The part carries the coil of a small inductive sensor inside a ferrite pot core. Heights run from the floor of the core's winding room.

- Core: centre post 3 mm in diameter; skirt bore 6.2 mm; room 3 mm deep, open at the top. Nothing may stand above the skirt.
- Two opposite slots, 1.8 mm wide, cut through the floor and skirt from 2.4 mm off the axis outward. The skirt is 7.8 mm across outside.
- Winding: 32 turns of litz, 0.19 mm across. The start lead, at the innermost layer, must leave downward through one slot.
- The bobbin must not turn in the core while the leads are soldered. Glue and resin hold it later.
- 100,000 a year, wound by machine.

32 turns of 0.19 mm litz need about 32 x 0.19² = 1.16 mm². Flanges 6 mm across on a 4.4 mm hub, 1.6 mm apart, give 1.28 mm², enough for four layers of eight.

The bore is 3.2 mm, for 0.1 mm a side on the post, and the flanges clear the skirt by the same. Hub and flanges are all 0.6 mm thick, so the walls fill and cool evenly. The total height of 2.8 mm stays 0.2 mm below the core's face.

On the lower flange, a lug 1.6 mm wide enters one slot and stops rotation. It ends 3.5 mm from the axis, inside the core's outline, so the gate mark on its end touches nothing. Opposite, a notch of the same width runs in to the hub and lets the start lead out without crossing the winding.

It is moulded in PA6 and parted along its axis, since the flanges would lock in a mould that opens endways. A sliding pin forms the bore.

CAD program (OpenSCAD, mm):

```openscad
// Bobbin.

$fn = 96;

mould_play = 0.2;
post_d = 3;
lead_slot_w = 1.8;
bobbin_d = 6;
bobbin_h = 2.8;
bobbin_wall = 0.6;
lug_l = 0.5;  // leaves room for the gate's vestige on its end
bobbin_bore = post_d + mould_play;
coil_bore = bobbin_bore + 2 * bobbin_wall;
eps = 0.01;

module bobbin() {
    key_w = lead_slot_w - mould_play;
    notch_l = bobbin_d - coil_bore;

    difference() {
        union() {
            cylinder(d = coil_bore, h = bobbin_h);
            for (z = [0, bobbin_h - bobbin_wall])
                translate([0, 0, z])
                    cylinder(d = bobbin_d, h = bobbin_wall);
            // a lug keys it in one slot of the core; a notch lets the start lead out into the other
            translate([-key_w / 2, bobbin_d / 2 - lug_l, 0])
                cube([key_w, 2 * lug_l, bobbin_wall]);
        }
        translate([0, 0, -eps])
            cylinder(d = bobbin_bore, h = bobbin_h + 2 * eps);
        translate([-key_w / 2, -bobbin_d / 2 - notch_l / 2, -eps])
            cube([key_w, notch_l, bobbin_wall + 2 * eps]);
    }
}

bobbin();
```
